Each digit of a powered rehabilitation glove has an air actuator. This piece is its first part, on the back of the hand. It carries air forward and lets the actuator follow the hand's shape by a few degrees.

- Datum: where the rear neck ends; y toward the fingertip.
- Rear: bonded into a cap with a bore of 10.04 mm, 7 mm deep, ending at y = 0.
- Middle: a 7.5 mm wide hoop, bore 10.04 mm, clips on at y = 16.25.
- Front: bonded into the next bellows, bore 9.20 mm, under a second hoop at y = 36.25. The next folds start at y = 40.
- Clear room round the axis: 20 mm diameter.
- Pressure: +100 to −50 kPa, thousands of cycles.
- The blowing machine takes parts up to 60 mm long.
- 150,000 a year.

Two flexible lengths with a neck between them suit the hoop positions, and at 46.5 mm the whole piece fits the machine. It is extrusion-blown in soft PVC of 90 Shore A with a 0.4 mm wall, and trimmed at both necks.

Each length is 12.5 mm with four folds, 19 mm across, inside the 20 mm room. Crests and roots are rounded, so the folds do not crease as they flex.

The rear neck is 10 mm outside for the cap. The front neck is 9.16 mm, to slide into the next piece's 9.20 mm bore; solvent swells that gap shut. Both necks are 7 mm long, which gives a 6.5 mm lap under the front hoop.

Cap and lap support the end necks, but the middle one has a single wall. An inward bead, drawn 4 mm wide and 1.8 mm deep and rounded to a depth of 1.66 mm, stiffens it against vacuum.

CAD program (CadQuery, mm):

```python
"""Root bellows."""

import math
import cadquery as cq

FOLD_D, NECK_D, NECK_L, FOLDS = 19, 10, 7, 4
BELLOWS_WALL, CREST_R, ROOT_R = 0.4, 0.8, 0.4  # blown in soft PVC of 90 Shore A; the same folds on a finger are strained by 18% at full curl, and then bear 85 kPa of vacuum or more; here they bend by a few degrees only
BEAD_W, BEAD_H = 4, 1.8  # a bead stiffens the one neck that has a single wall against vacuum
SHORT = 12.5
HOOP_W = 7.5
GLUE = 0.04  # play of a solvent-bonded lap, which the solvent swells shut
LAP_D = NECK_D - 2 * BELLOWS_WALL - GLUE  # a front neck, sized by the mould, goes into the next rear neck, whose bore the blow pin sizes
FIXED_SECTIONS = 2  # these lie on the back of the hand, which keeps them nearly straight


def outline(corners):
    """A closed profile through corners (x, y) or (x, y, radius), the first of them sharp."""
    points = [cq.Vector(c[0], c[1]) for c in corners]
    profile = cq.Workplane("XY").moveTo(points[0].x, points[0].y)
    for i, corner in enumerate(corners[1:], 1):
        p = points[i]
        if len(corner) == 2:
            profile = profile.lineTo(p.x, p.y)
            continue
        radius = corner[2]
        a, b = (points[i - 1] - p).normalized(), (points[(i + 1) % len(points)] - p).normalized()
        half = a.getAngle(b) / 2
        reach = radius / math.tan(half)
        start, end = p + a * reach, p + b * reach
        middle = p + (a + b).normalized() * (radius / math.sin(half) - radius)
        profile = profile.lineTo(start.x, start.y).threePointArc((middle.x, middle.y), (end.x, end.y))
    return profile.close()


def bellows_side(lengths, less):
    """Corners (radius, y, rounding) along a bellows of those sections, so far under its outer face. Its folds begin at y = 0."""
    deep, bend = (FOLD_D - NECK_D) / 2 - CREST_R - ROOT_R, ROOT_R + less
    rear, front = NECK_D / 2 - less, LAP_D / 2 - less
    corners, y = [(rear, -NECK_L)], 0
    for i, length in enumerate(lengths, 1):
        half, neck = length / FOLDS / 2, rear if i < len(lengths) else front
        lean = math.atan2(half, deep) - math.asin((CREST_R + ROOT_R) / math.hypot(half, deep))
        crest, root = FOLD_D / 2 - CREST_R + (CREST_R - less) / math.sin(lean), NECK_D / 2 + ROOT_R - bend / math.sin(lean)
        corners.append((rear, y + (rear - root) * math.tan(lean), bend))
        corners += [(crest, y + n * half, CREST_R - less) if n % 2 else (root, y + n * half, bend) for n in range(1, 2 * FOLDS)]
        corners.append((neck, y + length - (neck - root) * math.tan(lean), bend))
        y += length + HOOP_W
        if i < len(lengths):
            slope, middle = math.atan2(BEAD_H, BEAD_W / 2), y - HOOP_W / 2
            reach = BEAD_W / 2 + less * math.tan(slope / 2)
            corners += [(rear, middle - reach, CREST_R - less), (NECK_D / 2 - BEAD_H - less / math.cos(slope), middle, bend), (rear, middle + reach, CREST_R - less)]
    return corners + [(front, y - HOOP_W + NECK_L)]


def make_bellows(*lengths):
    profile = outline(bellows_side(lengths, 0) + bellows_side(lengths, BELLOWS_WALL)[::-1])
    return profile.revolve(360, (0, 0, 0), (0, 1, 0))


result = make_bellows(*[SHORT] * FIXED_SECTIONS)
```
